With this part the cook's thumb unlatches a pressure cooker's lid. It slides over the floor of a recess in the lid handle, 23.8 mm wide, and pulls a 1.5 mm steel bar whose top face lies 5.5 mm below that floor. The bar has a window 7.2 mm long and 6.3 mm wide; from its centre at rest, the recess runs from 14.7 mm in front to 45 mm behind, and a slot in the floor, 7.7 mm wide, runs from 3.55 mm in front to 9.55 mm behind. The stroke is 6 mm, ended by the slot, against 4 to 7 N of spring and some friction, with wet or greasy fingers. It must be fitted from above after the bar is in place; yearly need is 300,000.

Only the top is accessible at fitting, so the piece snaps onto the bar. Two hooks go down through the slot and the bar's window and catch beneath the bar; shoulders on them stop 0.2 mm above it. The hooks are 7 mm long in the direction of travel, so in the 13.1 mm slot they leave the 6 mm stroke and act as its stops. Each has about 11 mm of free length and bends 0.5 mm to enter, about 1% strain, which PA6-GF30 takes.

For a wet thumb the body is large, 37 × 21 mm and 8 mm high, with a dish of 32 mm radius scooped across the top to push against. It rides 0.2 mm above the floor. The inside is hollowed to walls of about 2 mm, so the top does not sink as it cools. The mould parts on the underside, with two slides for the hooks.

CAD program (CadQuery, mm):

```python
"""Slider."""

import cadquery as cq

RECESS_Z = 145
SLIDER_Z = RECESS_Z + 0.2
SLIDER_ENDS = (-8.5, 28.5)
SLIDER_W = 21
SLIDER_H = 8
BAR_T = 1.5
BAR_Z = 138
HOOK_T, HOOK_W, BARB, HOOK_TIP, SNAP_PLAY = 0.9, 7, 0.55, 2.4, 0.2
SLIDER_HOOK = 2.2
WALL = 2


def mirrored(half):
    """A whole outline from its corners on the +y side."""
    return [*half, *((c[0], -c[1], *c[2:]) for c in half[::-1] if c[1])]


def outline(corners):
    """A sketch through corners (u, v, fillet radius)."""
    points = [c[:2] for c in corners]
    sketch = cq.Sketch().polygon([*points, points[0]])
    for u, v, radius in corners:
        sketch = sketch.vertices(cq.selectors.NearestToPointSelector((u, v, 0))).fillet(radius).reset()
    return sketch


def oblong(xs, width, front, rear):
    """Corners of a rectangle along x, with a radius at each end."""
    return [(xs[0], -width / 2, front), (xs[1], -width / 2, rear), (xs[1], width / 2, rear), (xs[0], width / 2, front)]


def hooks(inner, root, catch, step, width=HOOK_W):
    """Two snap hooks that hang from root with their barbs toward +y and -y, with a shoulder at step."""
    face, tip = inner + HOOK_T, inner + HOOK_T + BARB
    top = [(tip + 0.15, root), (tip, step), (face, step)]
    side = [(inner, catch - HOOK_TIP), (inner - 0.15, root), *top, (face, catch), (tip, catch), (tip, catch - 0.8), (face - 0.2, catch - HOOK_TIP)]
    hook = cq.Workplane("YZ").polyline(side).close().extrude(width / 2, both=True)
    return hook.mirror("XZ", union=True)


def slider_top(body, inset):
    """Crowns the body and scoops the thumb's dish."""
    crown = (
        cq.Workplane("XY")
        .cylinder(80, 45 - inset)
        .rotate((0, 0, 0), (0, 1, 0), 91)
        .translate((5, 0, SLIDER_H - 45))
    )
    dish = (
        cq.Workplane("XZ")
        .center(0, SLIDER_H - 1.8 + 32)
        .circle(32 + inset)
        .extrude(20, both=True)
    )
    return body.intersect(crown).cut(dish)


def slider_room():
    plan = oblong((SLIDER_ENDS[0] + 2.8, SLIDER_ENDS[1] - 3), SLIDER_W - 4.5, 5, 2)
    room = cq.Workplane("XY").placeSketch(outline(plan)).extrude(SLIDER_H, taper=1)
    return slider_top(room, WALL)


front, rear = SLIDER_ENDS
plan = [(front, 0, 18), (front + 2, SLIDER_W / 2, 5), (rear - 2, SLIDER_W / 2, 2.5), (rear + 0.5, 0, 25)]
top = [(x + (0.5 if x < 0 else -0.5), max(y - 0.5, 0), r - 0.5) for x, y, r in plan]

slider = (
    cq.Workplane("XY")
    .placeSketch(
        outline(mirrored(plan)),
        outline(mirrored(top)).moved(cq.Location((0, 0, SLIDER_H + 1))),
    )
    .loft(ruled=True)
)
slider = slider_top(slider, 0)
slider = slider.edges().filter(lambda e: e.BoundingBox().zmin > 4).fillet(0.8)
slider = slider.cut(slider_room())
slider = slider.union(hooks(SLIDER_HOOK, SLIDER_H - 2.3, BAR_Z - SLIDER_Z, BAR_Z - SLIDER_Z + BAR_T + SNAP_PLAY))

result = slider
```
